At each end of the gripper's guide channel something must stop the jaws and keep the roller cages in. Measure y from the channel's middle and z from its floor. The channel is just over 28 mm wide. Three rails end flush, with M2 threads at y -12, 0 and 12, z 2.8. Two jaw runners, 6.2 mm wide at y ±6.4, arrive with end faces from z 1.5 up; a small lip on each passes overhead from z 10.4. The cages end at z 5.4 to 11.2, at y ±3 and ±9.8. Below each runner a switching flag, 5 mm wide with its top at z 1.5, must pass out freely, but no opening may be 2.5 mm high (IP30). From the rails' ends there are 2 mm to the body's side, and a 0.5 mm cover goes over the stop. One jaw at a time strikes each stop with 150 N, or about 420 N if it arrives at full speed. Yearly need: 2,000.

The stop is a flat plate, laser cut from 1.5 mm strip, which with the cover fills the 2 mm at the rails' ends. The runners push between the screws and above them, so the plate bends; hard 301 spring steel takes that without staying bent.

It is 27.6 mm wide, at least 0.2 mm clear of the channel on each side. Its top lies at z 10.0, which catches runners and cages but stays 0.4 mm below the passing lips.

Two notches, 5.8 mm wide and reaching up to z 1.9, let the flags out with 0.4 mm around them and stay under the 2.5 mm limit. The middle screw has a round 2.4 mm hole. At y ±12 a closed hole would leave only 0.6 mm of metal at the edge, so those two run out as open slots. Tumbling takes off the burrs.

The part in FreeCAD (millimetres):

```python
"""End stop. Stops both jaws and the cages, and lets the flags through. X lies across the channel, Y rises from its floor."""

import FreeCAD as App
import Part
from FreeCAD import Vector

CLEAR = {2: 2.4, 2.5: 2.9, 3: 3.4, 5: 5.5}
CHANNEL_W, CHANNEL_FLOOR = 28, 16.5  # the rails stand on its floor
TROUGH_FLOOR = 10.7
JAW_Y = 6.4
STOP_T = 1.5
STOP_R = 0.5
SHEET_PLAY = 0.2
SHEET_GAP = 0.4  # between cut sheet and what moves past it
RAIL_HOLE_Y = 12
END_SCREW_H = 2.8
SHEET_W, STOP_H = CHANNEL_W - 2 * SHEET_PLAY, 9.8
RACK_H = 7
RACK_LIFT = 0.3
JAW_FOOT = TROUGH_FLOOR + RACK_LIFT + RACK_H - CHANNEL_FLOOR  # above the channel's floor
FLAG_W = 5
FLAG_NOTCH_W, FLAG_NOTCH_H = FLAG_W + 2 * SHEET_GAP, JAW_FOOT + SHEET_GAP  # under 2.5 high (IP30)


def rounded_plate(x, y, w, h):
    """Plate centred on x, y, with its upright edges rounded."""
    plate = Part.makeBox(w, h, STOP_T, Vector(x - w / 2, y - h / 2, 0))
    upright = [e for e in plate.Edges if e.BoundBox.ZLength > STOP_T / 2]
    return plate.makeFillet(STOP_R, upright)


def open_slot(side):
    """Slot for a rail's screw, open at the sheet's edge."""
    r = CLEAR[2] / 2
    x, end = side * RAIL_HOLE_Y, side * SHEET_W
    low, high = END_SCREW_H - r, END_SCREW_H + r
    arc = Part.Arc(Vector(x, high, 0), Vector(x - side * r, END_SCREW_H, 0), Vector(x, low, 0))
    sides = Part.makePolygon([Vector(x, low, 0), Vector(end, low, 0), Vector(end, high, 0), Vector(x, high, 0)])
    return Part.Face(Part.Wire([arc.toShape()] + sides.Edges)).extrude(Vector(0, 0, STOP_T))


stop = rounded_plate(0, SHEET_PLAY + STOP_H / 2, SHEET_W, STOP_H)
for side in (-1, 1):
    stop = stop.cut(rounded_plate(side * JAW_Y, 0, FLAG_NOTCH_W, 2 * FLAG_NOTCH_H))
stop = stop.cut(Part.makeCylinder(CLEAR[2] / 2, STOP_T, Vector(0, END_SCREW_H, 0)))
for side in (-1, 1):
    stop = stop.cut(open_slot(side))

result = stop
Part.show(result)
```
